We want a 13-inch (330 mm) propeller that turns anticlockwise seen from above, for two of a quadcopter's four motors: 8,000 a year.

It must lift 60 N at 10,700 rpm on 1.3 N m, and hover for long spells at about 24 N.

Take the motor's propeller seat as height zero.
- Seat: flat, 22 mm across, with fine radial serrations.
- Shaft: 6 mm, plain up to 6.9 mm, M6 thread from 8.5 to 24.5 mm.
- Above the hub: a washer 20 mm across and 2 mm thick, and a lock nut 7.5 mm high, which clamps with 2.1 kN. There is no key.
- The motor's bell, 50 mm across, lies 3.5 mm below the seat near the hub and 6 mm below at a radius of 22 mm.

Outdoors, 0 to 40 °C, with grass strikes. Pilots treat it as a spare.

A spare with twisted blades, wanted by the thousand, is a moulding. PA6-GF30 is stiff enough to hold its twist and tough enough for grass.

I chose three blades, so each lifts 20 N. The blade angle falls from 28° at a radius of 54 mm to about 10° at the tip. That is a pitch of about 180 mm over the working part. Thickness falls from 4.2 mm at the root to 1.2 mm at the tip, as the bending does. The tip's leading corner is rounded to 7 mm.

The hub is 23 mm across and 12 mm high, so its top lies above the start of the thread and the nut can clamp. The nut ends at 21.5 mm, still on the thread. The bore is reamed to 6.05 mm to centre on the shaft. Nine blind pockets from below keep the walls thin and avoid sink marks. With the seat's serrations they leave about 190 mm² of contact, or 11 MPa under the nut.

The blades sit 6 mm up the hub, so their low trailing edges clear the bell. Blade strength at full speed needs a spin test. Each blade meets the hub in a 1 mm fillet all round, because in a sharp corner a grass strike can start a crack and throw a blade. An 11 mm hub would have less than 0.5 mm of room for it above the blade, hence the 12 mm. The model below draws the fillet in small flats; the mould is cut to the radius.

The model, in CadQuery:

```python
"""Anticlockwise propeller."""

import math
import cadquery as cq

DRAFT = 1  # degrees, of the hub and its pockets
PROP_D, BLADES = 330, 3
HUB_D, HUB_H, PROP_BORE, BLADE_Z = 23, 12, 6.05, 6
HUB_POCKETS, HUB_POCKET_R, HUB_POCKET_D, HUB_SKIN = 9, 7.4, 3.7, 2.5
BLADE = [(6, 8, -7.5, 22, 4.2), (22, 12.2, -10, 28, 3.8), (38, 14.8, -11, 31, 3.3), (54, 15.3, -11.3, 28, 2.9), (70, 14.8, -10.7, 22.5, 2.6), (86, 13.8, -9.6, 18.5, 2.3),
         (102, 12.5, -8.3, 15.5, 2), (118, 10.9, -7, 13.5, 1.8), (134, 9.2, -5.7, 12, 1.6), (150, 7.4, -4.5, 11, 1.4), (166, 5.6, -3.5, 10, 1.2)]
BLADE_EDGE, CAMBER, TIP_R, TIP_RISE = 0.8, 0.035, 7, 1
# The 1 mm root fillet in three rows of flats: distance out from the hub's wall, and off the blade; its first and last lines lie just under the surface
ROOT_FILLET = [(-0.08, 1), (0.2, 0.45), (0.45, 0.2), (1.2, -0.1)]


def blade_line(row, s):
    """(y, z, half thickness) on the mean line, from the leading edge (s = 0) to the trailing edge (s = 1)."""
    radius, lead, trail, angle, thick = row
    width, a = lead - trail, math.radians(angle)
    z = BLADE_Z + TIP_RISE * (2 * radius / PROP_D) ** 2 + (0.5 - s) * width * math.tan(a) + CAMBER * width * (4 * s * (1 - s) - 0.6)
    return lead - s * width, z, (BLADE_EDGE + (thick - BLADE_EDGE) * 2.6 * math.sqrt(s) * (1 - s)) / math.cos(a) / 2


def blade_section(row, steps):
    """The closed outline of the blade at one radius."""
    line = [blade_line(row, s) for s in steps]
    back = [(y, z + t) for y, z, t in line]
    face = [(y, z - t) for y, z, t in reversed(line)]
    return (
        cq.Workplane("YZ", origin=(row[0], 0, 0))
        .spline(back)
        .lineTo(*face[0])
        .spline(face[1:], includeCurrent=True)
        .close()
        .val()
    )


def root_point(out, off, s, way):
    """The point so far out from the hub's wall, and so far off the blade's back (way = 1) or face (way = -1)."""
    rows = [(radius, lead + off, trail - off, angle, thick) for radius, lead, trail, angle, thick in BLADE[:2]]
    start, end = [cq.Vector(row[0], y, z + way * (t + off)) for row in rows for y, z, t in [blade_line(row, s)]]
    point = start
    for _ in range(12):  # closes in on the wall, which has draft
        wall = HUB_D / 2 - abs(point.z - BLADE_Z) * math.tan(math.radians(DRAFT))
        point = point + (end - start) * ((wall + out - math.hypot(point.x, point.y)) / (end.x - start.x))
    return point


def blade_root(steps):
    """The fillet round a blade's root: a collar of flat triangles that closes to a point inside the hub and inside the blade."""
    places = [(k / 12) ** 1.5 for k in range(13)]  # closest together at the leading edge, which bends most
    rings = []
    for out, off in ROOT_FILLET:
        back, face = [cq.Edge.makeSpline([root_point(out, off, s, way) for s in steps]) for way in (1, -1)]
        rings.append([*(back.positionAt(u) for u in places), *(face.positionAt(u) for u in reversed(places))])
    ends = [(cq.Vector(8, 0, BLADE_Z), rings[0]), (cq.Vector(14, 0, BLADE_Z), rings[-1])]
    triangles = [(point, ring[k - 1], ring[k]) for point, ring in ends for k in range(len(ring))]
    for a, b in zip(rings, rings[1:]):
        for k in range(len(a)):
            triangles += [(a[k - 1], a[k], b[k]), (a[k - 1], b[k], b[k - 1])]
    faces = [cq.Face.makeFromWires(cq.Wire.makePolygon(corners, close=True)) for corners in triangles]
    return cq.Solid.makeSolid(cq.Shell.makeShell(faces))


def make_anticlockwise_propeller():
    steps = [0, 0.04, 0.14, 0.3, 0.5, 0.75, 1]
    tip = PROP_D / 2

    # the tip, rounded on its leading side
    x, y = tip - TIP_R, BLADE[-1][1] + 1.5 - TIP_R
    tip_waste = (
        cq.Workplane("XY")
        .moveTo(x, y + TIP_R)
        .threePointArc((x + TIP_R * math.sqrt(0.5), y + TIP_R * math.sqrt(0.5)), (tip, y))
        .lineTo(tip, y - 2 * TIP_R)
        .lineTo(tip + TIP_R, y - 2 * TIP_R)
        .lineTo(tip + TIP_R, y + 2 * TIP_R)
        .lineTo(x, y + 2 * TIP_R)
        .close()
        .extrude(HUB_H)
    )
    blade = (
        cq.Workplane(obj=cq.Solid.makeLoft([blade_section(row, steps) for row in BLADE]))
        .cut(tip_waste)
        .union(cq.Workplane(obj=blade_root(steps)))
    )

    lean = math.tan(math.radians(DRAFT))
    propeller = (
        cq.Workplane("XZ")
        .polyline([(0, 0), (HUB_D / 2 - BLADE_Z * lean, 0), (HUB_D / 2, BLADE_Z), (HUB_D / 2 - (HUB_H - BLADE_Z) * lean, HUB_H), (0, HUB_H)])
        .close()
        .revolve(360, (0, 0, 0), (0, 1, 0))
    )
    for k in range(BLADES):
        propeller = propeller.union(blade.rotate((0, 0, 0), (0, 0, 1), k * 360 / BLADES))

    # cored from below
    pocket = cq.Solid.makeCone(HUB_POCKET_D / 2, HUB_POCKET_D / 2 - (HUB_H - HUB_SKIN) * lean, HUB_H - HUB_SKIN)
    pockets = cq.Workplane("XY").polarArray(HUB_POCKET_R, 180 / HUB_POCKETS, 360, HUB_POCKETS).eachpoint(lambda loc: pocket.moved(loc))
    bore = cq.Workplane("XY").circle(PROP_BORE / 2).extrude(HUB_H)
    return propeller.cut(pockets).cut(bore)


result = make_anticlockwise_propeller()
```
